- Job: the single, overhung arm of a T-shaped gearbox. A motor coupling or a hand crank drives its outer end.
- All distances run outward from the point where its axis meets the other shaft, which is 8 mm across and must not be touched.
- Gear: 8 H7 bore from 6 to 18, with two M4 screws at 90 degrees, at 14.75.
- Two bearings: inner rings with 8.0 bore, from 19.0 to 22.5 and from 22.8 to 26.3. They slide on, are squeezed together with 10 N, and must then stay put on the shaft without play or creep.
- Collar from 26.8 to 34.3. Beyond it, at least 20 mm of plain 8 mm h6 shaft, ending no further out than 75.
- Loads: 0.6 N m at stall, with 79 N across the gear at 7.6; 10 N sideways at the outer tip.
- Dry, indoors. 3,000 a year.

The rings have to slide on and then never move, so I bond them with retaining compound instead of pressing them. A 7.986 mm shaft in an 8.0 mm ring leaves almost no room for it. I therefore turn a groove 2 mm wide and 0.05 deep under the middle of each ring, 14.75 and 18.55 mm from the inner end.

On plain h6 bar, not every ring would slide. The bar measures 7.991 to 8.000 mm and a normal bearing's bore 7.992 to 8.000, so a pair can be up to 0.008 mm too tight, and 10 N won't shift it. The first 20.5 mm from the inner end, to just past the outer ring, is therefore ground down to between 7.982 and 7.990 mm. That gives every ring 0.002 to 0.018 mm of clearance. The gear sits on this length too, and its screws can push it up to 0.017 mm off centre, against 0.012 on plain bar.

The rest is plain ground h6 bar in stainless 303, sawn to 56 mm and chamfered 0.5 at both ends. It starts flush with the gear's bore at 6 mm, which leaves 2 mm to the crossing shaft. It ends at 62, with 27.7 mm free for the coupling.

Two flats, 4 mm long and 0.3 deep, lie under the gear's screws, take the torque and keep burrs out of the bores. Bending at stall is 79 × 13.2 = 1,040 N mm, about 22 MPa at the groove, so soft bar is strong enough.

The part in FreeCAD (millimetres):

```python
"""Stub shaft. Its inner end is at z = 0, 6 mm out from the brief's datum, and z runs outward."""

import FreeCAD as App
import Part
from FreeCAD import Vector

FRAME = 50
WALL = 5
SPOT_OUTSIDE = 0.1
SPOT_INSIDE = 0.4
BORE = 8
BEARING_W = 3.5
FLANGE_W = 0.8
SHAFT_D = BORE - 0.005
SHAFT_CHAMFER = 0.5
STUB_L = 56  # its inner end lies flush in the gear
RING_SEAT_D, RING_SEAT_L = BORE - 0.014, 20.5  # ground to 7.982 to 7.990 from the inner end, so that the inner rings slide on
FLAT_L, FLAT_DEPTH = 4, 0.3  # under each screw of a gear: it takes the torque and keeps the point's burr out of the bores
GLUE_GROOVE_W, GLUE_GROOVE_DEPTH = 2, 0.05  # holds retaining compound under each of the stub's inner rings
SCREW_ANGLES = (0, 90)
DISH_Z = 6  # where the gear's bore starts, from the brief's datum
BACK_Z = 11.5
MOUNTING = 18
HUB_SCREW_Z = (BACK_Z + MOUNTING) / 2
FLANGE_SHIM_T = 0.6
INNER_SPOT_AT, OUTER_SPOT_AT = FRAME / 2 - WALL + SPOT_INSIDE, FRAME / 2 - SPOT_OUTSIDE
INNER_BEARING_AT = INNER_SPOT_AT - FLANGE_SHIM_T - FLANGE_W
OUTER_BEARING_AT = OUTER_SPOT_AT + FLANGE_SHIM_T + FLANGE_W
STUB_FLATS_Z = HUB_SCREW_Z - DISH_Z
GLUE_GROOVES_Z = (INNER_BEARING_AT + BEARING_W / 2 - DISH_Z, OUTER_BEARING_AT - BEARING_W / 2 - DISH_Z)


def screw_places(radius, z):
    """Where the two set screws of a hub cross this radius, with z pointing outward."""
    place = App.Placement(Vector(radius, 0, z), App.Rotation(Vector(0, 1, 0), 90))
    return [App.Placement(Vector(), App.Rotation(Vector(0, 0, 1), angle)) * place for angle in SCREW_ANGLES]


def make_shaft(length, flats_z):
    shaft = Part.makeCylinder(SHAFT_D / 2, length)
    rims = [e for e in shaft.Edges if isinstance(e.Curve, Part.Circle)]
    shaft = shaft.makeChamfer(SHAFT_CHAMFER, rims)
    flat = Part.makeBox(FLAT_L, SHAFT_D, 2 * FLAT_DEPTH, Vector(-FLAT_L / 2, -SHAFT_D / 2, -FLAT_DEPTH))
    for place in screw_places(SHAFT_D / 2, flats_z):
        shaft = shaft.cut(flat.transformed(place.toMatrix()))
    return shaft


stub = make_shaft(STUB_L, STUB_FLATS_Z)
ground_off = Part.makeCylinder(SHAFT_D, RING_SEAT_L)
ground_off = ground_off.cut(Part.makeCylinder(RING_SEAT_D / 2, RING_SEAT_L))
stub = stub.cut(ground_off)
for z in GLUE_GROOVES_Z:
    base = Vector(0, 0, z - GLUE_GROOVE_W / 2)
    groove = Part.makeCylinder(SHAFT_D / 2 + GLUE_GROOVE_DEPTH, GLUE_GROOVE_W, base)
    groove = groove.cut(Part.makeCylinder(RING_SEAT_D / 2 - GLUE_GROOVE_DEPTH, GLUE_GROOVE_W, base))
    stub = stub.cut(groove)

result = stub
Part.show(result)
```
